Two LED tubes light a biosafety cabinet's work surface from behind its upright front cover, through a sloping window.

- Two of these supports, 600 mm apart, hold both tubes by spring clips.
- Each tube is 16 mm in diameter, 900 mm long and weighs 90 g. A clip is 17 mm wide, sits on one M4 stud and holds the tube's axis 18 mm above its seat.
- The tubes lie side by side and shine the same way, square to their clip seats.
- Datum: the midpoint between the tubes. The beam's axis should meet the work surface 635 mm below and 530 mm behind it.
- The supports attach to the cover's flat, vertical inner face.
- The window is 50 mm behind that face at the tubes' height; nothing may touch it.
- Dry, outside the filtered airflow, 10 to 35 °C.
- 2,000 supports a year.

The aim point sets the fold. The beam must fall at atan(635 / 530), or 50 degrees below horizontal. The clip seat is square to it, so it leans 50 degrees from the vertical cover.

I make the support from 1.2 mm DC01, laser cut with one 50 degree fold. It is welded to the cover and powder coated. Two light tubes put less than 2 N on the pair of supports, so thicker sheet has no purpose here.

The foot is 20 mm high and 30 mm wide. The clip arm is 44 mm long, with space for studs 15 and 35 mm from the fold. At 20 mm spacing, the 17 mm clips have 3 mm between them, and 9 mm of arm remains beyond the second stud.

The arm reaches about 35 mm from the cover and the upper tube about 47 mm, inside the 50 mm limit.

The model, in build123d:

```python
"""Lamp bracket.

The origin is the fold's outer corner, on the cover's inner face and midway across the width.
x runs along the tubes, y up and z from the cover toward the window.
The brief's datum, midway between the tubes, lies at y = 1.4, z = 31.5.
"""

from itertools import pairwise
from math import cos, radians, sin
from build123d import *

THIN = 1.2
LAMP_AIM = 40
LAMP_SEATS = (15, 35)


def section(t, *corners, radius=None):
    """Section of a folded strip, from the corners of its outer face, anticlockwise."""
    outer = [Vector(corner) for corner in corners]
    left = [(b - a).normalized().rotate(Axis.Z, 90) for a, b in pairwise(outer)]
    inner = [p + (u + v) * t / (1 + u.dot(v)) for p, u, v in zip(outer, left[:1] + left, left + left[-1:])]
    with BuildSketch() as strip:
        with BuildLine():
            for points, face in ((outer, 1), (inner, -1)):
                here = points[0]
                for corner, u, v in zip(points[1:], left, left[1:]):
                    turn = 1 if u.cross(v).Z > 0 else -1
                    r = turn * ((radius or t) + t / 2) + face * t / 2
                    centre = corner + (u + v) * r / (1 + u.dot(v))
                    if here != centre - u * r:
                        Line(here, centre - u * r)
                    here = RadiusArc(centre - u * r, centre - v * r, -r) @ 1
                Line(here, points[-1])
            for end in (0, -1):
                Line(outer[end], inner[end])
        make_face()
    return strip.sketch


reach, aim = LAMP_SEATS[1] + 9, radians(LAMP_AIM)
with BuildPart() as part:
    with BuildSketch(Plane.YZ):
        add(section(THIN, (-20, 0), (0, 0), (reach * sin(aim), reach * cos(aim))))
    extrude(amount=15, both=True)

result = part.part
```
